Behind the suction slot of a robot vacuum cleaner, dirt that is not lifted at once must be held back until it is. This part closes the gap between underside and floor there. Datum: floor z = 0, body centre x = 0, x rearward.

- The slot is 65 mm wide; its rear edge lies at x = -43.8.
- Seat in the chassis: z = 11.5, from x = -38.7 to -25.8, 74 mm wide.
- Three round spigots, 4.6 mm across, stand down from the seat to z = 10.75, at x = -32 and y = 0 and ±24.
- A clamp plate rests on the spigots at z = 10.75, from x = -36.9 rearward.
- It should all but touch hard floors without braking the robot, and let 12 mm sills pass in both directions.
- Hair, grit and damp; replaceable. 50,000 a year.

The sill decides the material: a 12 mm step is higher than the whole gap, so the lip has to fold flat and spring back. Moulded TPE does so, and wipes clean.

The blade is 60 mm long, nearly the slot's width. It hangs from z = 10.6 to 0.3, close enough to stop crumbs and still free of drag on a flat floor. It tapers from 1.2 mm at the root to 0.8 mm at the tip, so a push at the tip bends it in a long bow and not at the root alone.

A flange 12.5 mm deep and 0.9 mm thick lies in the seat. The clamp leaves it 0.75 mm, so it is squeezed by 0.15 mm along its length. Three holes of 4.8 mm fit over the spigots and keep the blade from being dragged out. Between blade and clamp 0.4 mm stays free, where the blade begins to fold.

The part in build123d (millimetres):

```python
"""Floor lip."""

from math import radians, tan
from build123d import *

DRAFT = 0.5
MOUTH_SEAT = 11.5
LIP_X, LIP_HALF, LIP_SCREWS = (-38.5, -26), 30, [(-32, -24), (-32, 0), (-32, 24)]
LIP_EDGE = 0.3
ADD = Mode.ADD
CUT = Mode.SUBTRACT


def outline(*corners):
    """A sketch through corners (x, y), rounded where they are (x, y, radius)."""
    area = sum(a[0] * b[1] - b[0] * a[1] for a, b in zip(corners, corners[1:] + corners[:1]))
    with BuildSketch() as sketch:
        Polygon(*[c[:2] for c in (corners if area > 0 else corners[::-1])], align=None)
        for x, y, radius in [c for c in corners if len(c) > 2 and c[2] > 0]:
            fillet(sketch.vertices().sort_by_distance((x, y, 0))[0], radius)
    return sketch.sketch


def pull(sketch, z0, z1, mode=ADD, taper=DRAFT, at=((0, 0),), twin=False, end=0):
    """Extrudes a sketch from z0 to z1, narrowing on the way, at each place; twin: mirrored to the other side too; end: a radius round its far face."""
    with BuildPart() as feature:
        extrude(sketch, abs(z1 - z0), dir=(0, 0, z1 - z0))
        if taper:
            draft(feature.faces().filter_by(Axis.Z, reverse=True), Plane.XY, taper if z1 > z0 else -taper)
        if end:
            fillet(feature.faces().sort_by(Axis.Z)[-1 if z1 > z0 else 0].edges(), end)
    solids = [s.moved((p if isinstance(p, Location) else Pos(*p)) * Pos(Z=z0)) for p in at for s in feature.solids()]
    add(solids + [s.mirror(Plane.XZ) for s in solids if twin], mode=mode)


def turn(corners, mode=ADD, at=((0, 0),), span=360):
    """Revolves a section (r, z) about z at each place; a shorter span lies evenly about +x."""
    with BuildPart() as feature:
        revolve((Rot(Z=-span / 2 % 180 - 180 if span < 360 else 0) * Plane.XZ.location * outline(*corners).face()), Axis.Z, span)
    add([feature.solid().moved(p if isinstance(p, Location) else Pos(*p)) for p in at], mode=mode)


def posts(at, d, z0, z1, mode=ADD, taper=DRAFT, end=0):
    """Round posts, d across at z0, narrowing toward z1; end: a radius round their far face."""
    turn([(0, z0), (d / 2, z0), (d / 2 - abs(z1 - z0) * tan(radians(taper)), z1, end), (0, z1)], mode, at)


def holes(at, d, z0, z1):
    posts(at, d, z0, z1, CUT, 0)


def along_y(x=0, z=0):
    """A place whose z runs along -y; its x is the piece's x, and its y the piece's z."""
    return Plane((x, 0, z), (1, 0, 0), (0, -1, 0)).location


LIP_Z = MOUTH_SEAT - 0.9
LIP_SPIGOT = 4.6

front, rear = LIP_X
with BuildPart() as lip:
    pull(outline((front, MOUTH_SEAT), (front + 0.2, LIP_EDGE), (front + 1, LIP_EDGE), (front + 1.2, LIP_Z), (rear, LIP_Z), (rear, MOUTH_SEAT)), -LIP_HALF, LIP_HALF, taper=0, at=[along_y()])
    holes(LIP_SCREWS, LIP_SPIGOT + 0.2, LIP_Z, MOUTH_SEAT)

result = lip.part
```
